Design the hub of a driven wheel for a palm-sized car that climbs indoor walls; 2,000 are needed a year. Measured from the wheel's middle plane on its axis, the motor's shaft enters from inboard and ends 2 mm outboard. It is 2.95 to 3 mm in diameter, with a flat 1 mm from the axis that starts 6.1 mm inboard and runs to the shaft's end, and the gearbox's bush stands 6.7 mm inboard. Outside sits a rubber tyre 7 mm wide, with a 27 mm bore and a central groove 0.8 mm deep, 2.6 wide at its mouth and 1.4 at its floor. The hub passes on 0.04 N m in steady use and 0.16 N m in a stall, under a wheel load of 1.9 N, with as much sideways at the tread in a skid. Students fit the wheel by hand without tools, and it must not wobble or creep off.

Shafts vary by 0.05 mm, and a plain bore that passes the largest is loose on the smallest. The D-bore is therefore 3.06 mm, and two small ribs at its closed end reach in to 1.4 mm from the axis. They lie opposite the flat, are crushed by the shaft and press it onto the flat. A slit 4.5 mm long lets the boss spring at its mouth.

The flat carries the torque over about 6.7 mm: 3 x 40 / (6.7 x 1.12²) = 14 MPa at its edge, and 57 in a stall, which may mark the plastic. The boss reaches 5.2 mm inboard for that length and stays 1.5 mm off the bush.

The rim is 28 mm in diameter, so the tyre stretches by 1 mm, and a ridge fills its groove. Five spokes, 3 x 2.2 mm, join rim and boss. ABS is moulded in two plates parted on the ridge. One core forms the dish, and a ground pin forms bore, flat and ribs together, which holds them true to each other.

CAD program (CadQuery, mm):

```python
"""Wheel hub. Origin in the wheel's middle plane; +z is outboard."""

from math import radians, tan
import cadquery as cq

CAR_W = 122.2
WHEEL_W = 7
WHEEL_X = (CAR_W - WHEEL_W) / 2
DRAFT, ROOT_R = 0.6, 0.5
SLOPE = tan(radians(DRAFT))
GEARBOX_L = 9
SHAFT_D, SHAFT_FLAT, SHAFT_L = 3, 1, 9.3
BOARD_W = 83
BOARD_EAR_R = 4.2
BRACKET_EAR_R = 4
BRACKET_X = BOARD_W / 2 - BOARD_EAR_R
GEARBOX_X = BRACKET_X + BRACKET_EAR_R + GEARBOX_L
RIM_D, RIM_T, RIM_W, RIDGE_H, RIDGE_W = 28, 2, 6.6, 0.8, 2
BOSS_D, BOSS_OUT, BORE_PLAY, HUB_EDGE_R = 7.6, 1.7, 0.03, 0.5
GRIP_RIB_D, GRIP_RIB_L, GRIP_RIB_RAMP, GRIP_RIB_ANGLE, RIB_CRUSH = 0.4, 2.6, 0.5, 45, 0.1  # the shaft flattens two crush ribs at the bore's closed end, which press it onto the full flat
BOSS_SLIT, BOSS_SLIT_L = 0.8, 4.5  # wide enough for a blade of mould steel
SPOKES, SPOKE_W, SPOKE_T, WINDOW_R = 5, 3, 2.2, 1
LEAD_IN = 0.3


def rim_line():
    """Radius and height of the tyre's seat, from the inner face to the outer."""
    r, w = RIM_D / 2, RIM_W / 2
    half = [(r - w * SLOPE, w), (r, RIDGE_W / 2 + 0.3), (r + RIDGE_H, RIDGE_W / 2 - 0.3)]
    return [(x, -z) for x, z in half] + half[::-1]


face, inner, boss_end = RIM_W / 2, RIM_D / 2 - RIM_T, -WHEEL_W / 2 - BOSS_OUT
bore_end, spoke_z = GEARBOX_X + SHAFT_L - WHEEL_X, RIM_W / 2 - SPOKE_T

section = rim_line() + [
    (0, face),
    (0, boss_end),
    (BOSS_D / 2 - 0.1, boss_end),
    (BOSS_D / 2, spoke_z),
    (inner, spoke_z),
    (inner + 0.1, -face),
]
hub = cq.Workplane("XZ").polyline(section).close().revolve(360, (0, 0, 0), (0, 1, 0))
hub = (
    hub.edges("%CIRCLE")
    .filter(lambda e: abs(e.Center().z - spoke_z) < 0.01 and e.radius() < inner + 0.01)
    .fillet(ROOT_R)
)
hub = (
    hub.edges("%CIRCLE")
    .filter(lambda e: e.Center().z < 0.01 - face and e.radius() < inner + 1)
    .fillet(HUB_EDGE_R)
)

windows = (
    cq.Sketch()
    .circle(inner - ROOT_R - 0.1)
    .circle(BOSS_D / 2 + ROOT_R + 0.1, mode="s")
    .parray(inner / 2, 0, 360, SPOKES)
    .rect(inner, SPOKE_W, mode="s")
    .reset()
    .vertices()
    .fillet(WINDOW_R)
)
hub = hub.cut(cq.Workplane("XY", origin=(0, 0, spoke_z)).placeSketch(windows).extrude(SPOKE_T))

# D-bore for the N20 shaft, 3 with 2.5 over the flat, pushed on until the shaft bottoms; the whole flat carries the torque
bore_l = bore_end - boss_end
flat = cq.Workplane("XY", origin=(0, SHAFT_FLAT, boss_end)).box(
    SHAFT_D, SHAFT_D, bore_l, centered=(True, False, False)
)
bore = (
    cq.Workplane("XY", origin=(0, 0, boss_end))
    .circle(SHAFT_D / 2 + BORE_PLAY)
    .extrude(bore_l)
    .cut(flat)
)
hub = hub.cut(bore)

rib = (
    cq.Workplane("XZ")
    .polyline([(0, -GRIP_RIB_RAMP), (GRIP_RIB_D / 2, 0), (GRIP_RIB_D / 2, GRIP_RIB_L), (0, GRIP_RIB_L)])
    .close()
    .revolve(360, (0, 0, 0), (0, 1, 0))
    .val()
)
ribs = (
    cq.Workplane("XY", origin=(0, 0, bore_end - GRIP_RIB_L))
    .polarArray(SHAFT_D / 2 - RIB_CRUSH + GRIP_RIB_D / 2, 270 - GRIP_RIB_ANGLE, 2 * GRIP_RIB_ANGLE, 2)
    .eachpoint(lambda loc: rib.moved(loc), True)
)
hub = hub.union(ribs)

lead_in = cq.Solid.makeCone(SHAFT_D / 2 + LEAD_IN, SHAFT_FLAT - 0.2, 1, pnt=cq.Vector(0, 0, boss_end))
hub = hub.cut(cq.Workplane(obj=lead_in))

# the slit lets the boss spring
slit_foot = (BOSS_SLIT + 0.1) / 2
slit_top = slit_foot - BOSS_SLIT_L * SLOPE
slit = (
    cq.Workplane("XZ", origin=(0, 0, boss_end))
    .polyline([(-slit_foot, 0), (slit_foot, 0), (slit_top, BOSS_SLIT_L), (-slit_top, BOSS_SLIT_L)])
    .close()
    .extrude(BOSS_D)
)
hub = hub.cut(slit)

result = hub
```
